- Connection panel on top of a robot's moving arm, where users plug in grippers.
- Datum: elbow axis; x toward the tool; mm.
- Lies in an opening of a plastic cover: x −35 to 92.5, half width 45.5 at x 46, flanks bowed on a radius of 327, rear corners 28.
- Stands on four M4 threads: (−10, ±31) and (83, ±33).
- Carries a conduit gland M32 on the elbow axis.
- Also, placed freely: two air unions M14 and one M12; brake button M12, 23 deep; lamp M16, 14 deep; network socket M20, 38 deep; 15-pole D-sub with locks 33.3 apart.
- A motor 40 square, its corners rounded to 46 across, centred at (43.7, −24.8), ends 16.5 below the panel's outer face.
- Must be earthed. Hands pull on the plugs.
- 3,000 a year.

Sheet steel carries the pull of the plugs and earths easily, so I laser cut the panel from 2 mm DC01. It is 90 mm wide and 126.5 mm long, 0.5 mm smaller than the opening on each side. The cover can lift up round it with every lead left plugged in.

The motor underneath sorts the fittings. The lamp is only 14 mm deep and may reach over the motor's edge. Network socket and button are deeper than the 16.5 mm available there, so the socket sits beside its front corner, at (66, 4.5), and the button past its front, at x = 72.5. The three air unions stand in a row along the other flank, and the D-sub lies across the front end.

Every round hole for a threaded barrel is 0.5 mm over its thread, which allows for paint. An earth stud is pressed in at (22, −37). The paint is masked there and over the four supports, so the panel stands metal on metal.

The model, in CadQuery:

```python
"""User panel."""

import math
import cadquery as cq

CLEAR = {3: 3.4, 4: 4.5, 5: 5.5, 8: 9}  # ISO 273 medium


def both_sides(x, y):
    """A point and its mirror image across the x axis."""
    return [(x, y), (x, -y)]


PANEL_T = 2
SHEET_PLAY = 0.5
DSUB_LOCKS, DSUB_CUT = 33.3, (27, 10.4)  # D-sub, shell A, mounted from behind
GLAND_THREAD = 32
NOSE, NOSE_R, CORNER, CORNER_R = 133, 35.5, -7, 31  # centres along x, and radii
CORNER_Y, FLANK_R = 12.7, 330
PANEL_INSET = 3.5
PANEL_END = 92
PANEL_FRONT_SCREWS, PANEL_REAR_SCREWS = both_sides(83, 33), both_sides(-10, 31)
TOP_AIR_6, TOP_AIR_4, LAMP_AT = [(43, 27.5), (65.5, 27.5)], (22, 29), (41, 0)
TOP_DSUB, TOP_LAN, BUTTON_AT, PANEL_EARTH = (84.5, 0), (66, 4.5), (72.5, -25.5), (22, -37)  # socket and button are too deep to hang over the motor


def meet(a, ra, b, rb):
    """The point at ra from a and rb from b, left of the way from a to b."""
    way = (b - a).normalized()
    length = (b - a).Length
    s = (ra**2 - rb**2 + length**2) / (2 * length)
    return a + way * s + cq.Vector(-way.y, way.x) * math.sqrt(ra**2 - s**2)


def arc_middle(centre, r, start, end):
    """The middle of the shorter arc about centre."""
    return centre + ((start + end) * 0.5 - centre).normalized() * r


def xy(p):
    return (p.x, p.y)


def flipped(p):
    return (p.x, -p.y)


def panel_blank(radius=4):
    """The cover's outline, inset: bowed flanks, round corners, a flat back and a straight front end."""
    nose, corner = cq.Vector(NOSE, 0), cq.Vector(CORNER, CORNER_Y)
    c = meet(nose, FLANK_R - NOSE_R, corner, FLANK_R - CORNER_R)
    flank_r, corner_r = FLANK_R - PANEL_INSET, CORNER_R - PANEL_INSET
    p = cq.Vector(PANEL_END, c.y + math.sqrt(flank_r**2 - (PANEL_END - c.x) ** 2))
    q = c + (corner - c).normalized() * flank_r
    back = corner - cq.Vector(corner_r, 0)
    flank_mid = arc_middle(c, flank_r, p, q)
    corner_mid = arc_middle(corner, corner_r, q, back)
    return (
        cq.Workplane("XY")
        .moveTo(*flipped(p))
        .lineTo(*xy(p))
        .threePointArc(xy(flank_mid), xy(q))
        .threePointArc(xy(corner_mid), xy(back))
        .lineTo(*flipped(back))
        .threePointArc(flipped(corner_mid), flipped(q))
        .threePointArc(flipped(flank_mid), flipped(p))
        .close()
        .extrude(PANEL_T)
        .edges("|Z and >X")
        .fillet(radius)
    )


window = (
    cq.Workplane("XY")
    .center(*TOP_DSUB)
    .rect(DSUB_CUT[1], DSUB_CUT[0])
    .extrude(PANEL_T)
    .edges("|Z")
    .fillet(2)
)
panel = panel_blank().cut(window)

locks = [(TOP_DSUB[0], TOP_DSUB[1] + side * DSUB_LOCKS / 2) for side in (1, -1)]
barrels = [(GLAND_THREAD, [(0, 0)]), (14, TOP_AIR_6), (12, [TOP_AIR_4, BUTTON_AT]), (16, [LAMP_AT]), (20, [TOP_LAN])]
holes = [
    (CLEAR[4], PANEL_FRONT_SCREWS + PANEL_REAR_SCREWS),
    (CLEAR[3], locks),
    *((d + SHEET_PLAY, places) for d, places in barrels),
    (4, [PANEL_EARTH]),
]
for d, places in holes:
    panel = panel.faces(">Z").workplane(origin=(0, 0, PANEL_T)).pushPoints(places).hole(d)

result = panel
```
